Thinned paint leaves a touch-up gun through this nozzle's 0.5 mm orifice, and a needle pressed forward with 12.6 N shuts it. Behind the tip's face, the 2.02 mm needle has a 1 in 5 taper that measures 0.6 mm across at 2 mm and 0.8 mm at 3 mm when shut; the air cap surrounds the tip with a 1.9 mm hole that must leave a 1.5 mm² ring, and has a 9 mm bore from 5.5 to 13 mm, which the nozzle centres while air passes between them; the gun's head starts at 16.5 mm with a 60° conical mouth 7.6 mm wide, then an M6 x 0.75 thread 11.2 mm deep. It is unscrewed for cleaning in thinners, and 20,000 are made each year.

Hexagon bar, 8 mm across flats, gives the spanner its grip and the air its way: the corners, turned to 8.95 mm, centre the cap, and air passes along the flats. The material is 304 stainless, passivated, which stands thinners and repeated cleaning.

The tip is 1.3 mm across. That leaves a 0.4 mm wall round the orifice and the 1.5 mm² ring inside the cap's hole.

The bore steps down from 3 mm to 1.8 mm, so that the 0.5 mm drill has little to cut. The orifice runs straight for 1.5 mm, then opens at 1 in 5 to 0.8 mm. This seat is coined with a hardened taper, so that the needle bears on a band and not on an edge.

Behind the hexagon a 60° cone seals and centres the nozzle in the head, with no washer to lose. A relief separates it from the thread.

The model, in OpenSCAD:

```openscad
// Nozzle. It seats on a cone in the head. The corners of its hexagon centre the cap; the air passes along the flats.

$fn = 96;
eps = 0.01;

PLAY = 0.05;
RELIEF = 2; // pitches between a thread and its shoulder
// diameter gained a mm by a 60 degree seat and by a drill's point
CONE = 2 * tan(30);
POINT = 2 * tan(59);
HEAD_THREAD = [6, 0.75]; // major diameter, pitch
NOSE_X = 16.5;
NOSE_CONE_D = 7.6;
CAP_PILOT = 9;
ORIFICE = 0.5;
ORIFICE_L = 1.5;
NOZZLE_TIP_D = 1.3;
NOZZLE_AF = 8;
NOZZLE_L = 26.5;
NOZZLE_BORE = 3;
NOZZLE_BORE_END = 6;
NOZZLE_THROAT = 1.8;
NOZZLE_SHOULDER = 15.7;
NOZZLE_FOOT = NOSE_X + (NOSE_CONE_D - HEAD_THREAD[0]) / CONE;
NEEDLE_TAPER = 5;
NEEDLE_SEAT = [for (d = [0.6, 0.8]) [d, ORIFICE_L + (d - ORIFICE) * NEEDLE_TAPER]]; // the band where the needle's ground taper lies in the nozzle's
NOZZLE_THROAT_END = NEEDLE_SEAT[1][1] + (NOZZLE_THROAT - NEEDLE_SEAT[1][0]) / POINT;

// A solid of revolution about z, through corners [diameter, z].
module revolved(corners) {
    rotate_extrude()
        polygon([for (c = corners) [c[0] / 2, c[1]]]);
}

// What a drill takes out from the back of the nozzle; its full diameter reaches down to end.
module drilled(d, end) {
    revolved([[0, NOZZLE_L + eps], [d, NOZZLE_L + eps], [d, end], [0, end - d / POINT]]);
}

// Corners of a male thread from the relief at its shoulder up to its chamfered tip.
function screw_end(thread, tip, shoulder) =
    let (
        d = thread[0],
        pitch = thread[1],
        root = round((d - 1.4 * pitch) * 10) / 10,
        relief = shoulder + RELIEF * pitch
    )
    [[root, shoulder], [root, relief], [d, relief], [d, tip - (d - root) / 2], [root, tip]];

// Hexagon bar along z.
module hexagon(af) {
    cylinder(d = af / cos(30), h = 100, center = true, $fn = 6);
}

coined = true;

pilot = CAP_PILOT - PLAY;
cone_d = NOZZLE_AF - 0.1;

module nozzle() {
    difference() {
        intersection() {
            revolved(concat(
                [
                    [0, 0], [NOZZLE_TIP_D, 0], [NOZZLE_TIP_D, 1.4], [3.8, 3], [7, 9], [pilot, 10], [pilot, NOZZLE_SHOULDER],
                    [cone_d, NOZZLE_FOOT - (cone_d - HEAD_THREAD[0]) / CONE], [HEAD_THREAD[0], NOZZLE_FOOT]
                ],
                screw_end(HEAD_THREAD, NOZZLE_L, NOZZLE_FOOT),
                [[0, NOZZLE_L]]
            ));
            hexagon(NOZZLE_AF);
        }

        drilled(NOZZLE_BORE, NOZZLE_BORE_END);
        drilled(NOZZLE_THROAT, NOZZLE_THROAT_END);
        drilled(ORIFICE, 0);

        // the taper runs on by eps at both ends, into the drilled holes
        if (coined)
            revolved([
                [0, ORIFICE_L - eps],
                [ORIFICE - eps / NEEDLE_TAPER, ORIFICE_L - eps],
                [NEEDLE_SEAT[1][0] + eps / NEEDLE_TAPER, NEEDLE_SEAT[1][1] + eps],
                [0, NEEDLE_SEAT[1][1] + eps]
            ]);
    }
}

nozzle();
```
